This part closes the rear of a small air cylinder and carries its return spring. Take its rear face as the datum; a 21 × 1 circlip in the housing bears on it. The housing's seat is 21 mm across and smooth from 1.3 to 3.4 mm, where an O-ring of 18.5 × 1.5 must keep dirt out. A breather opens into the seat at 4.5 mm and has to stay connected with the spring space.

The spring is 13 mm outside and should rest no more than 2 mm from the datum. The piston's rear face arrives 9.5 mm from the datum and must land on a soft ring, 2.5 mm thick, that snaps onto this part. The ring's bore is 15 mm for the 1.1 mm next to this part and 15.8 mm beyond, with room for a lip. Up to 185 N then pushes towards the circlip. We build 3,000 a year.

I turn it from 6061 bar in two chuckings and anodise it. The flange is 20.92 mm across and 3.5 mm long, just enough to hold the O-ring's groove at 1 to 3 mm. With an 18.6 mm groove floor the gap is 1.2 mm, so the 1.5 mm cord is squeezed by 20 %.

Ahead of the flange the skirt drops to 18.6 mm. That leaves a ring of air about 1.2 mm wide in front of the breather, and the spring space can breathe past it. The skirt ends at 7 mm, so the 2.5 mm soft ring meets the piston at 9.5. A hub with a 15 mm neck and a 15.6 mm lip holds that ring.

The spring sits in a 13.4 mm pocket that leaves a 1.5 mm floor. Sinking it this deep gives the spring length without making the cylinder longer.

The model, in FreeCAD:

```python
"""Cap."""

from math import radians, tan

import FreeCAD as App
import Part
from FreeCAD import Vector

EDGE = 0.3  # broken edges and lead-ins
MOUTH = 0.15  # chamfer on the flange's rear rim
SEAL_LEAD = 30  # angle to the axis of the lead-ins on the flange's front edge and the hub's lip
BORE_END = 39.5
RECESS_DEPTH = 3
RING_T = 1
STROKE = 10
NECK_W = 1.1
HUB_H = 1.9
HUB_LIP = 0.3
BUMPER_T = 2
NUB_H = 0.5
REAR_BUMPER_D, REAR_BUMPER_BORE, REAR_BUMPER_T = 18.6, 15, 2.5
PISTON_L = 13.5
POCKET_D = 13.4
PISTON_Z = BORE_END - NUB_H - BUMPER_T - PISTON_L  # the piston's rear face when foremost, from the housing's rear face
CAP_Z = RECESS_DEPTH + RING_T
CAP_D, CAP_FLANGE, CAP_LEAD, CAP_FLOOR = 20.92, 3.5, 0.25, 1.5
CAP_L = PISTON_Z - STROKE - REAR_BUMPER_T - CAP_Z  # the bumper on its skirt ends the piston's rearward stroke
CAP_GROOVE_D = 18.6
CAP_GROOVE_Z = 1
CAP_GROOVE_W = 2


def turned(*outline):
    """A half section (radius, z), revolved about Z."""
    points = [Vector(r, 0, z) for r, z in outline]
    section = Part.Face(Part.makePolygon(points + points[:1]))
    return section.revolve(Vector(0, 0, 0), Vector(0, 0, 1), 360)


def ring_groove(d, z, width):
    """Cutter for a groove of floor diameter d in an outer face."""
    return turned((d / 2, z), (d, z), (d, z + width), (d / 2, z + width))


def hub_outline(neck_d, z):
    """Corners (radius, z) of the hub for a bumper, from its top to its foot at z, without the neck."""
    lip = neck_d / 2 + HUB_LIP
    return [(lip - HUB_LIP, z + HUB_H), (lip, z + HUB_H - HUB_LIP / tan(radians(SEAL_LEAD))), (lip, z)]


def lead_in(d, width, z):
    """Cutter for a 45 degree chamfer in the mouth, at z, of a hole."""
    return Part.makeCone(d / 2, d / 2 + width, width, Vector(0, 0, z - width))


def cap_outline():
    """Corners (radius, z) of the cap, from its hub to the rear face, without the grooves."""
    skirt, shoulder = REAR_BUMPER_D / 2, CAP_FLANGE + CAP_LEAD / tan(radians(SEAL_LEAD))
    return [*hub_outline(REAR_BUMPER_BORE, CAP_L), (skirt - EDGE, CAP_L), (skirt, CAP_L - EDGE), (skirt, shoulder), (CAP_D / 2 - CAP_LEAD, shoulder),
            (CAP_D / 2, CAP_FLANGE), (CAP_D / 2, MOUTH), (CAP_D / 2 - MOUTH, 0)]


top = CAP_L + HUB_H
cap = turned((0, top), *cap_outline(), (0, 0))
cap = cap.cut(ring_groove(CAP_GROOVE_D, CAP_GROOVE_Z, CAP_GROOVE_W))
cap = cap.cut(ring_groove(REAR_BUMPER_BORE, CAP_L, NECK_W))
cap = cap.cut(Part.makeCylinder(POCKET_D / 2, top - CAP_FLOOR, Vector(0, 0, CAP_FLOOR)))
cap = cap.cut(lead_in(POCKET_D, EDGE, top))

result = cap.removeSplitter()
Part.show(result)
```
